At the nose of a camera crane a gear motor keeps the camera mount level through a worm drive. Design the worm. It should hold the mount when power is off.

The wheel is phosphor bronze: module 2, 100 teeth, 16 mm wide, cut for a right-hand single start, with its axis 115 mm from the worm's. Measured along the worm from the wheel's axis, two 6001 bearings (12 × 28 × 8 mm) lie from 44 to 52 mm on either side, open towards the middle. On one side a spur gear with a 10 mm bore sits from 62 to 78 mm and is fixed by an M4 set screw at 74 mm.

The wheel pushes along the worm with 1.0 kN in use and 2.4 kN at the motor's peak, both ways. It is greased and indoors. Thirty a year.

A centre distance of 115 mm and a wheel of 100 mm pitch radius leave a pitch diameter of 30 mm. With one start the lead angle is atan(2/30) = 3.8°, below the usual friction angle of greased steel on bronze, so the wheel should not drive it back.

Worm and shaft are one piece of C45 steel, turned between chuck and centre. The thread is 50 mm long. Its ends are chamfered by 5 mm, to below the root, so that it ends blunt and not in a thin edge; 40 mm of full thread remain.

Shoulders of 16 mm diameter press on the bearings' inner rings, so thrust goes into whichever bearing it points at. At 2.4 kN the shaft beside the thread sees about 19 N m, or 48 MPa.

The gear's end is 9.98 mm across, with a flat over the last 12 mm for the set screw.

The part in CadQuery (millimetres):

```python
"""Worm. Single start, right hand."""

import math
import cadquery as cq

BEARINGS = {"688": (8, 16, 5), "6001": (12, 28, 8), "6003": (17, 35, 10), "6004": (20, 42, 12), "6005": (25, 47, 12), "6205": (25, 52, 15)}
WORM_MODULE = 2
WORM_D = 30
WORM_L = 50
WORM_PLAY = 0.04
WORM_CHAMFER = 2.5 * WORM_MODULE  # to below the root, so that the thread ends blunt
WORM_BLOCK_X = 44
SPUR_W = 8
SPUR_X = -62

lead, tip, root = math.pi * WORM_MODULE, WORM_D / 2 + WORM_MODULE, WORM_D / 2 - 1.25 * WORM_MODULE
gap = lambda r: lead / 4 + WORM_PLAY / 2 + (r - WORM_D / 2) * math.tan(math.radians(20))
end, journal, turns = -SPUR_X + 2 * SPUR_W, WORM_BLOCK_X + BEARINGS["6001"][2], 5

path = cq.Wire.makeHelix(lead, lead, WORM_D / 2)
groove = (
    cq.Workplane("XZ")
    .polyline([(root, -gap(root)), (tip + 0.5, -gap(tip + 0.5)), (tip + 0.5, gap(tip + 0.5)), (root, gap(root))])
    .close()
    .sweep(path, isFrenet=True)
)

worm = (
    cq.Workplane("XZ")
    .polyline([
        (0, -journal), (5.5, -journal), (6, -journal + 0.5),
        (6, -WORM_BLOCK_X), (8, -WORM_BLOCK_X), (8, -WORM_L / 2),
        (tip - WORM_CHAMFER, -WORM_L / 2), (tip, -WORM_L / 2 + WORM_CHAMFER),
        (tip, WORM_L / 2 - WORM_CHAMFER), (tip - WORM_CHAMFER, WORM_L / 2),
        (8, WORM_L / 2), (8, WORM_BLOCK_X), (6, WORM_BLOCK_X),
        (6, journal + 1), (4.99, journal + 1),
        (4.99, end - 0.5), (4.49, end), (0, end),
    ])
    .close()
    .revolve(360, (0, 0), (0, 1))
)
for k in range(-turns, turns):
    worm = worm.cut(groove.translate((0, 0, k * lead)))
worm = worm.cut(cq.Workplane().box(2, 12, 12, centered=(False, True, False)).translate((4, 0, end - 12)))

result = worm
```
